A drone's front rotor tilts on a servo at the nose of a boom. This piece joins servo and boom. Datum, in mm: the middle of the tilt axis; x along it, y aft, z up.

- Servo case: x ±15.5, y −10 to 30, z ±10. M2.5 threads at y 25: in both flanks at z ±5.5, and in the top at x 0.
- ⌀20 discs turn on both flanks about the axis, out to x ±19, and carry a fork. Stay within x ±19 and under z 17 as far as y 22.
- Boom: a 20 × 20 tube from y 35 aft, centred on x 0 and z 0. It may be cross-drilled for M3 bolts with spacers, and is free to y 92.
- Rotor thrust 40 N, upward or forward, through the axis. Couples of 2.4 N m about y or z. The servo's own torque about x, 2.7 N m at the stall, either way.
- Outdoors, −10 to 55 °C.
- Two per aircraft, 400 a year.

Servo and boom are both 20 high, so one channel with a level roof fits over both. It is milled from 6061-T6, since the servo needs straight, parallel cheeks, and then anodised.

The frame starts at y 12, two millimetres behind the discs, and grips the last 18 mm of the case. There it is 36 wide outside and 31.2 inside. Over the boom it narrows to 25 and 20.2. Cheeks are 2.4 thick and the roof 3. Upward thrust presses the case against the roof, so the small screws need not carry it alone. Inside corners have a 4.5 radius for the cutter.

Two M3 bolts hold the boom at y 42 and 83. At 40 N upward, with the servo stalled as it tilts the rotor forward, the front one takes (40 × 83 + 2,700) / 41 = 147 N. Bending there is 1.7 + 2.7 = 4.4 N m, or about 7.5 MPa. The couple of 2.4 N m twists the open channel to 2,400 × 3 / 410 = 18 MPa, low for 6061-T6.

The model, in CadQuery:

```python
"""Tilt frame. Built about the tilt axis: it holds the servo by its flanks, and sits over the boom's nose."""

import cadquery as cq

BOOM = 20
MOUNT_WIDE, MOUNT_SLOT, MOUNT_ROOF = 25, 20.2, 3
FRAME_FRONT, FRAME_STEP, FRAME_BACK, FRAME_WIDE, FRAME_BOLTS = 12, 35, 90, 36, (42, 83)  # aft of the tilt axis
MOUNT_HOLE = 3.2
TILT_CASE = 31
CASE_SCREW_Y, CASE_SCREW_Z = 25, 5.5

MOUNT_TOP = BOOM / 2 + MOUNT_ROOF
FRAME_TAPER, FRAME_CORNER, MOUNT_BLEND = 12, 4.5, 8  # length over which the tilt frame narrows; radius of its inside corners; of the outside blends


def tilt_frame_plans():
    """The outline, and the room in the underside."""
    narrow = FRAME_STEP + 2 + FRAME_TAPER
    side = [(FRAME_WIDE / 2, FRAME_FRONT), (FRAME_WIDE / 2, FRAME_STEP + 2), (MOUNT_WIDE / 2, narrow), (MOUNT_WIDE / 2, FRAME_BACK)]
    outline = (
        cq.Sketch()
        .polygon([*side, *[(-x, y) for x, y in reversed(side)], side[0]])
        .vertices("not(<Y or >Y)")
        .fillet(MOUNT_BLEND)
    )
    room_long, slot_long = FRAME_STEP + 6, FRAME_BACK + 14
    inside = (
        cq.Sketch()
        .push([(0, FRAME_STEP - room_long / 2)])
        .rect(TILT_CASE + 0.2, room_long)
        .reset()
        .vertices()
        .fillet(FRAME_CORNER)
        .reset()
        .push([(0, slot_long / 2)])
        .rect(MOUNT_SLOT, slot_long)
        .reset()
        .clean()
    )
    return outline, inside


SERVO_HOLE = 2.9
FRAME_HOLES = [(CASE_SCREW_Y, z, SERVO_HOLE, FRAME_WIDE / 2) for z in (CASE_SCREW_Z, -CASE_SCREW_Z)]
FRAME_ROOF_HOLES = [(SERVO_HOLE, [(0, CASE_SCREW_Y)]), (MOUNT_HOLE, [(0, y) for y in FRAME_BOLTS])]


def saddle(outline, inside, roof_holes, cheek_holes=()):
    """A milled channel that sits over the boom."""
    underside = cq.Workplane("XY", origin=(0, 0, -BOOM / 2))
    roof = cq.Workplane("XY", origin=(0, 0, MOUNT_TOP))
    mount = underside.placeSketch(outline).extrude(BOOM / 2 + MOUNT_TOP)
    mount = mount.cut(cq.Workplane("XY", origin=(0, 0, -BOOM / 2)).placeSketch(inside).extrude(BOOM))
    for diameter, places in roof_holes:
        mount = mount.copyWorkplane(roof).pushPoints(places).hole(diameter)
    for y, z, diameter, half in cheek_holes:
        mount = mount.cut(cq.Workplane("YZ").center(y, z).circle(diameter / 2).extrude(half, both=True))
    return mount


result = saddle(*tilt_frame_plans(), FRAME_ROOF_HOLES, FRAME_HOLES)
```
